A 190 g lidar hangs through a 69 mm hole in a robot's 5 mm steel deck and scans the slot underneath. It needs a carrier that lets it be lifted out upward.

Take the hole's centre as datum, x forward. The lidar's body is 66 mm across, and its upper face lies level with the top of the deck. It has three M3 threads on a 26 mm radius, one straight ahead and the others 120 degrees apart. Its cable socket, 10 x 5 mm, opens upward at x -12. The deck has two M4 threads at x -28, y ±40.

Two tabs of the body shell lie on the deck from x 33 forward, 14 mm wide, centred at y ±30. The scan must stay level over door sills. Dry, 4,000 a year.

The lidar's top is level with the deck, so a flat plate lying on the deck holds it at the right height with no bends. It is laser-cut from 3 mm 5052 aluminium, which needs no coating in the dry.

A 78 mm disc covers the hole with a 4.5 mm rim all round, and so keeps the lidar level. A wider rim would soon meet the shell's tabs, whose nearest corners are 40 mm from the centre.

A cross bar 26 mm wide and 106 mm long reaches the two M4 screws behind the lidar. The screw holes are 3.4 and 4.5 mm. A 14 x 18 mm window leaves the cable socket open, so the plug can be pulled before the unit is lifted out.

The model, in FreeCAD:

```python
"""Lidar plate. The lidar lifts out of the upper deck with it. Drawn in the robot's place: the hole's centre is at x 146, y 0, and the deck's top at z 241."""

import math
import FreeCAD as App
import Part
from FreeCAD import Vector

UPPER_Z = 236
UPPER_T = 5
UPPER_TOP = UPPER_Z + UPPER_T
LIDAR_HOLE = 69
LIDAR_PLATE_T = 3
LIDAR_PLUG_X = -12
LIDAR_X = 146
CLEAR = {3: 3.4, 4: 4.5, 5: 5.5, 6: 6.6}
SIDES = (1, -1)


def both(*points):
    """Points (x, y) and their twins on the right."""
    return [(x, side * y) for x, y in points for side in SIDES]


def polar(radius, angle, at=(0, 0)):
    return at[0] + radius * math.cos(math.radians(angle)), at[1] + radius * math.sin(math.radians(angle))


LIDAR_SCREWS, LIDAR_FEET = [polar(26, a, (LIDAR_X, 0)) for a in (0, 120, 240)], both((118, 40))


def through(z, *holes, depth=10):
    """Round holes through the sheet that lies at this height: each is (diameter, points)."""
    return [Part.makeCylinder(diameter / 2, depth, Vector(*at, z - depth / 2)) for diameter, points in holes for at in points]


def level(x, y):
    return Vector(x, y, UPPER_TOP)


x, y = LIDAR_FEET[0]
radius = LIDAR_HOLE / 2 + 4.5
foot_r = 26 / 2
# where the round plate meets the straight side of the feet's bar
meet_y = math.sqrt(radius**2 - (LIDAR_X - x - foot_r) ** 2)

outline = Part.Wire([
    Part.Arc(level(x + foot_r, -meet_y), level(LIDAR_X + radius, 0), level(x + foot_r, meet_y)).toShape(),
    Part.makeLine(level(x + foot_r, meet_y), level(x + foot_r, y)),
    Part.Arc(level(x + foot_r, y), level(x, y + foot_r), level(x - foot_r, y)).toShape(),
    Part.makeLine(level(x - foot_r, y), level(x - foot_r, -y)),
    Part.Arc(level(x - foot_r, -y), level(x, -y - foot_r), level(x + foot_r, -y)).toShape(),
    Part.makeLine(level(x + foot_r, -y), level(x + foot_r, -meet_y)),
])
plate = Part.Face(outline).extrude(Vector(0, 0, LIDAR_PLATE_T))

plug = Part.makeBox(14, 18, LIDAR_PLATE_T, level(LIDAR_X + LIDAR_PLUG_X - 14 / 2, -18 / 2))
plug = plug.makeFillet(4, [e for e in plug.Edges if abs(e.BoundBox.ZLength - LIDAR_PLATE_T) < 0.01])

plate = plate.cut([plug] + through(UPPER_TOP, (CLEAR[3], LIDAR_SCREWS), (CLEAR[4], LIDAR_FEET)))

result = plate
Part.show(result)
```
